Design the wheel by which an operator cranks a worm shaft, with up to about 1.1 N m by hand.

Take the shoulder at the root of the shaft's end as datum. From there the end is 11.97 mm in diameter and 24 mm long, with a flat 5 mm from the axis that starts 1 mm out. A lock screw sits beside the shaft. Its head lies between 20 and 27 mm from the shaft's axis and reaches 0.8 mm past the datum, and fingers must get at it. The crank grip is a separate steel piece with a knurled pin, 6 mm in diameter and 9 mm long, which is pressed in parallel to the shaft.

The wheel must come off for service. Indoor use; 80 a year.

Apart from two holes, every face is round about the shaft's axis, so the wheel is turned from 6061-T6 bar, then drilled and anodised.

A hub of 22 mm diameter and 10 mm length comes first. It carries the 44 mm rim outward, 9.2 mm past the lock screw's head, and leaves room for fingers. An M5 set screw in the hub, 5 mm from the datum, bears on the shaft's flat, and loosening it frees the wheel.

The grip's hole is 15 mm off the axis. It is reamed to 6 mm and 10 mm deep, so the 9 mm pin doesn't bottom. This leaves 4 mm of metal to the rim.

The wheel is 25 mm long overall. A recess 17 mm wide and 3 mm deep surrounds the shaft's tip, which ends 1 mm below the face.

The part in CadQuery (millimetres):

```python
"""Handwheel."""

import cadquery as cq

LEAD_IN = 0.5
STUB_D = 12
STUB_L = 24
HANDWHEEL_D = 44
KNOB_HUB_D = 22
KNOB_HUB_L = 10
KNOB_RECESS = (17, 3)
HANDLE_PIN = (6, 9)
HANDLE_AT = 15


def knob(d):
    bore, hub, rim, recess = STUB_D / 2, KNOB_HUB_D / 2, d / 2, KNOB_RECESS[0] / 2
    top = STUB_L + 1
    floor = top - KNOB_RECESS[1]
    body = (
        cq.Workplane("XZ")
        .polyline([
            (bore, LEAD_IN), (bore + LEAD_IN, 0),
            (hub - LEAD_IN, 0), (hub, LEAD_IN),
            (hub, KNOB_HUB_L),
            (rim - 1, KNOB_HUB_L), (rim, KNOB_HUB_L + 1),
            (rim, top - 1.5), (rim - 1.5, top),
            (recess + LEAD_IN, top), (recess, top - LEAD_IN),
            (recess, floor), (bore, floor),
        ])
        .close()
        .revolve(360, (0, 0, 0), (0, 1, 0))
    )
    # M5 set screw
    screw = cq.Workplane("YZ", origin=(0, 0, KNOB_HUB_L / 2)).circle(5 / 2).extrude(KNOB_HUB_D)
    return body.cut(screw)


def make_handwheel():
    pin_d, pin_l = HANDLE_PIN
    top = cq.Workplane("XY", origin=(HANDLE_AT, 0, STUB_L + 1))
    return (
        knob(HANDWHEEL_D)
        .cut(top.circle(pin_d / 2).extrude(-(pin_l + 1)))
        .cut(top.circle((pin_d - 0.2) / 2).extrude(-(pin_l + 2)))
    )


result = make_handwheel()
```
